A 400 W servo motor needs its shaft. All stations are from the mounting face, rearward positive.

- Output: 14 h6 to -30, with a 20 mm keyway for a 5 x 5 key; a 15 mm step level with the pilot at -3.
- Front bearing, bore 15, from 1.4 to 12.4, located both ways; circlip 15 x 1 in front, groove 14.3.
- Two rotor cores, bore 13, bonded on from 21 to 73.5, clocked by one 3 x 3 x 16 key at 47.25. A 2 mm balance ring, bore 12.95, is pressed on at each end of them.
- Rear bearing, bore 10, from 83 to 92.
- Encoder hub: bore 8, from 97.5 to 103, held by an M3 screw that enters 5 mm.

A belt pulls 245 N at -20, torque peaks at 3.82 N m and speed at 5000 r/min. The encoder reads microns, so the seats must run true to each other. 60,000 a year.

True running comes from grinding the seats between centres, so both ends have a centre; the rear one is the mouth of the M3 hole. The shaft is turned from C45 bar with stock on its seats, the two keyways are milled, and it is ground last.

Diameters fall from a 19 mm collar toward both ends, so every part slides on from its own side. The collar stops the front bearing at 12.4 and the first balance ring at 19. The core seat is 12.98 mm: 0.02 mm of play for the glue under the cores and 0.03 mm tight under the rings. Behind it 12.7 mm leaves a 1.35 mm shoulder for the rear bearing.

Between bearing middles 80.6 mm apart, the belt loads the rear one with 82 N. The highest nominal bending stress is behind the collar: 82 × 68.5 / 215 = 26 MPa, low for C45. The inner key only sets the angle, so its seat is just 1.8 mm deep.

CAD program (build123d, mm):

```python
"""Shaft."""

import math
from build123d import *

PILOT_H = 3
SHAFT_D = 13.995
SHAFT_OUT = 30
KEYWAY_W = 5
KEYWAY_DEPTH = 3
KEYWAY_L = 20  # no key is fitted
BRACKET_Z = 85.5
LEAD_IN = 0.3
SPIGOT_H = 2.5
TAP_DRILL = {2: 1.6, 2.5: 2.05, 3: 2.5}
PITCH = {2: 0.4, 2.5: 0.45, 3: 0.5}
DRILL_POINT = 140
FRONT_BEARING = (15, 35, 11, 21.4)  # 6202, fixed
REAR_BEARING = (10, 30, 9, 16.4)  # 6200, sliding
FRONT_BEARING_Z = 1.4
REAR_BEARING_Z = BRACKET_Z - SPIGOT_H
SEAT_TIGHT = 0.004  # the middle of k5 on the shaft
CLIP_GROOVE = 14.3
CLIP_SLOT = 1.1
LAMINATION_T, LAMINATIONS = 0.35, 150
STACK_L = LAMINATION_T * LAMINATIONS
STACK_Z = 21
STACK_MID = STACK_Z + STACK_L / 2
BOND = 0.02  # a glue line
COLLAR_D, CORE_BORE, GUIDE_D, STUB_D = 19, 13, 12.7, 8
KEY_W = 3
KEY_L = 16
KEY_SEAT = 1.8
SHAFT_END_Z = 103
CENTRE_D, CENTRE_DEPTH, CENTRE_MOUTH, REAR_CENTRE_MOUTH = 1.6, 3, 2.4, 4
SHAFT_CHAMFER = 0.5
HUB_THREAD = 6.5
BALANCE_T = 2
HUB_PLAY = 0.02
HIGH = (Align.CENTER, Align.CENTER, Align.MAX)


def slope(angle):
    return math.tan(math.radians(angle))


def half_section(points):
    """The face to revolve about z, from (radius, z) corners."""
    with BuildSketch(Plane.XZ) as section:
        Polygon(*points, align=None)
    return section.sketch


def drill_depth(d, thread):
    return thread + 3 * PITCH[d]


def tapped_hole(d, thread):
    """A blind hole that goes down from z = 0: the thread, the tap drill's run-out and its point."""
    r, deep = TAP_DRILL[d] / 2, drill_depth(d, thread)
    with BuildPart() as hole:
        revolve(half_section([(0, 0), (d / 2, 0), (d / 2, -thread), (r, -thread), (r, -deep), (0, -deep - r / slope(DRILL_POINT / 2))]), Axis.Z)
    return hole.part


COLLAR_Z = FRONT_BEARING_Z + FRONT_BEARING[2]
SHAFT_STEPS = [  # diameter, from, to
    (SHAFT_D, -SHAFT_OUT, -PILOT_H),
    (FRONT_BEARING[0] + SEAT_TIGHT, -PILOT_H, COLLAR_Z),
    (COLLAR_D, COLLAR_Z, STACK_Z - BALANCE_T),
    (CORE_BORE - BOND, STACK_Z - BALANCE_T, STACK_Z + STACK_L + BALANCE_T + 1),
    (GUIDE_D, STACK_Z + STACK_L + BALANCE_T + 1, REAR_BEARING_Z),
    (REAR_BEARING[0] + SEAT_TIGHT, REAR_BEARING_Z, REAR_BEARING_Z + REAR_BEARING[2] + LEAD_IN),
    (STUB_D - HUB_PLAY, REAR_BEARING_Z + REAR_BEARING[2] + LEAD_IN, SHAFT_END_Z)]
SHAFT_CHAMFERS = [(0, 1, SHAFT_CHAMFER), (1, 1, LEAD_IN), (2, 1, LEAD_IN), (2, 2, LEAD_IN), (3, 2, 0.1), (5, 2, LEAD_IN), (6, 2, LEAD_IN)]  # step, its end, size
KEY_FLOOR = (CORE_BORE - BOND) / 2 - KEY_SEAT
CENTRE_CONE = (CENTRE_MOUTH - CENTRE_D) / 2 / slope(30)

with BuildPart() as shaft:
    with BuildSketch(Plane.XZ) as section:
        Polygon((0, -SHAFT_OUT), *[(d / 2, z) for d, *ends in SHAFT_STEPS for z in ends], (0, SHAFT_END_Z), align=None)
        for step, end, size in SHAFT_CHAMFERS:
            chamfer(section.vertices().sort_by_distance((SHAFT_STEPS[step][0] / 2, SHAFT_STEPS[step][end]))[0], size)
        with Locations((CLIP_GROOVE / 2, FRONT_BEARING_Z)):
            Rectangle(1, CLIP_SLOT, align=(Align.MIN, Align.MAX), mode=Mode.SUBTRACT)
    revolve(axis=Axis.Z)
    revolve(half_section([(0, -SHAFT_OUT), (CENTRE_MOUTH / 2, -SHAFT_OUT), (CENTRE_D / 2, CENTRE_CONE - SHAFT_OUT), (CENTRE_D / 2, CENTRE_DEPTH - SHAFT_OUT),
                          (0, CENTRE_DEPTH - SHAFT_OUT + CENTRE_D / 2 / slope(DRILL_POINT / 2))]), Axis.Z, mode=Mode.SUBTRACT)
    with Locations((0, 0, SHAFT_END_Z)):
        add(tapped_hole(3, HUB_THREAD), mode=Mode.SUBTRACT)
        Cone(0, REAR_CENTRE_MOUTH / 2, REAR_CENTRE_MOUTH / 2 / slope(30), align=HIGH, mode=Mode.SUBTRACT)
    with BuildSketch(Plane.YZ.offset(SHAFT_D / 2 - KEYWAY_DEPTH)):
        with Locations((0, -SHAFT_OUT)):
            SlotOverall(2 * KEYWAY_L, KEYWAY_W, rotation=90)
    extrude(amount=KEYWAY_DEPTH, mode=Mode.SUBTRACT)
    with BuildSketch(Plane.YZ.offset(KEY_FLOOR)):
        with Locations((0, STACK_MID)):
            SlotOverall(KEY_L, KEY_W, rotation=90)
    extrude(amount=KEY_SEAT, mode=Mode.SUBTRACT)

result = shaft.part
```
